A switchgear drawer slides on a steel shelf and must neither tip nor wander when drawn out. Design the runner for one side; two are welded to each shelf.

- Shelf: 429 mm deep, flat on top.
- Drawer: a folded tray, 544 mm wide outside, with upright side lips 19 mm high and 1.5 mm thick. Its underside runs 2 mm above the shelf.
- The runner's outer face is 2.5 mm outside the tray's side.
- The drawer weighs up to 25 kg and is drawn 321 mm. Its front then presses down with 340 N on each runner, and its rear lifts with 215 N, 78 mm further back.
- Moved by hand, now and then, dry.
- The same part left and right. 2,800 a year.

The tray needs a floor, a side and a roof, and a channel lying on its side gives all three. It is folded from 2 mm galvanised DX51D, 24 mm high, with 14 mm legs.

The lower leg lies on the shelf, so the 340 N passes straight through it, and its thickness sets the tray's 2 mm height. The upper leg is 1 mm above the lip and covers the tray's edge by 11.5 mm. It holds the rear down when the drawer hangs out. The lip's outer edge rises 0.3 mm and then bears in the bend, close to the web, so the 215 N hardly bends the leg. The web stands 0.5 mm beside the tray on each side, but the bend's 2 mm inside radius leaves the lip's top edge only 0.2 mm. A tray folded 0.5 mm too wide would jam there, however well the runners are set. The lip's top outer edge must therefore be chamfered by 0.5 mm, which leaves it 0.4 mm on each side and lets it rise 0.7 mm before it bears, and the two runners must be welded to a gauge that keeps this play.

At 420 mm it runs nearly the full depth of the shelf. The section is symmetric, so one piece fits both sides. The zinc makes a fair dry sliding face and saves painting. Ball-bearing slides would cost more and gain little at this use.

The part in CadQuery (millimetres):

```python
"""Guide, drawn with its web on top at z = 0 and its legs down; on the shelf it lies on its side, with y upright."""

import cadquery as cq

SHEET = 2
WALL_Y = 430  # 1 mm more than the shelf's depth
GUIDE_H = 24
GUIDE_LEG = 14


def bar(length, width, height, radius):
    """A bar along x standing on the workplane, with its two long top edges rounded."""
    return (
        cq.Workplane("XY", origin=(0, 0, -GUIDE_LEG))
        .box(length, width, height, centered=(True, True, False))
        .edges("|X and >Z")
        .fillet(radius)
    )


# the inside radius of the bends is the sheet thickness
outside = bar(WALL_Y - 10, GUIDE_H, GUIDE_LEG, 2 * SHEET)
inside = bar(WALL_Y - 10, GUIDE_H - 2 * SHEET, GUIDE_LEG - SHEET, SHEET)

result = outside.cut(inside)
```
